Finished prints leave the machine over three idle rollers. Each roller is a plastic tube of 29 mm outside diameter, and this cap closes one end and lets it turn. Distances are along the axis from the roller's middle: the tube ends at 114 mm and has a 3 mm cross hole at 108.5.

A 608 bearing, 8 mm bore and 7 mm wide, has its near face at 122.5, with an inner ring of 12.5 mm outside diameter. Its housing starts there too and ends at 131.5, with a 9 mm hole behind the bearing that leads into the open. Prints up to 150 mm wide pass over the tube, so it must stay bare out to 75 mm, and they should not wander off sideways. One cap carries up to 10 N, turning slowly at room temperature. Thirty a year.

The cap is a cup with a stub axle, printed in PLA with the stub up. The stub is then turned to 7.97 mm, because a raw print would not slide truly into the bearing. Ten newtons at the bearing's middle bends it with 35 N mm, or 0.7 MPa, low enough for layers that lie across the axle.

The cup is bored 29.2 mm and narrows in a 45° cone to a flat roof of 19 mm, which the printer can bridge. The cone prints without support and centres the tube's end. A 3 mm spring pin through cup and tube passes on the turning.

The cup reaches in to 76 mm, and its beaded rim stands 2.3 mm above the tube. With a matching rim at the other end, a 150 mm print is guided with 1 mm to spare on each side. An 11 mm shoulder meets only the bearing's inner ring and holds the collar 1.5 mm off the housing.

The part in CadQuery (millimetres):

```python
"""Plain cap."""

import cadquery as cq

GRID = 20
TRACK = 145  # from the roller's middle to the middle of the rail that carries the bearing's housing
SLOT_IN = TRACK - GRID / 2
ROLLER_D = 29
BLOCK_BACK = -12.5
STUB_D = 7.97
AXLE_SHOULDER = SLOT_IN + BLOCK_BACK
COLLAR_D = 32
COLLAR_FROM = 76
COLLAR_TO = 121
STUB_TO = 137
TUBE_PLAIN = 114
PIN_BACK = 5.5
PIN_D = 3
PIN_SUNK = 0.8


def turned(points):
    """A half section in (radius, z), turned about z."""
    return cq.Workplane("XZ").polyline(points).close().revolve(360, (0, 0), (0, 1))


tube_end = TUBE_PLAIN
collar_end = COLLAR_TO

r, inside = COLLAR_D / 2, ROLLER_D / 2 + 0.1
cap = turned([(0, tube_end + 5), (inside - 5.1, tube_end + 5), (inside, tube_end - 0.1), (inside, COLLAR_FROM + 0.5), (inside + 0.5, COLLAR_FROM),
              (r + 0.8, COLLAR_FROM), (r + 0.8, COLLAR_FROM + 1.4), (r, COLLAR_FROM + 2.2), (r, collar_end - 2.2), (r + 0.8, collar_end - 1.4), (r + 0.8, collar_end),
              (5.5, collar_end), (5.5, AXLE_SHOULDER), (STUB_D / 2, AXLE_SHOULDER), (STUB_D / 2, STUB_TO - 0.6), (STUB_D / 2 - 0.6, STUB_TO), (0, STUB_TO)])

pin = (
    cq.Workplane("XZ", origin=(0, 0, tube_end - PIN_BACK))
    .polyline([(0, 0), (0, PIN_D / 2), (r - PIN_SUNK, PIN_D / 2), (r - PIN_SUNK + 1, PIN_D / 2 + 1), (r - PIN_SUNK + 1, 0)])
    .close()
    .revolve(360, (0, 0), (1, 0))
)

result = cap.cut(pin)
```
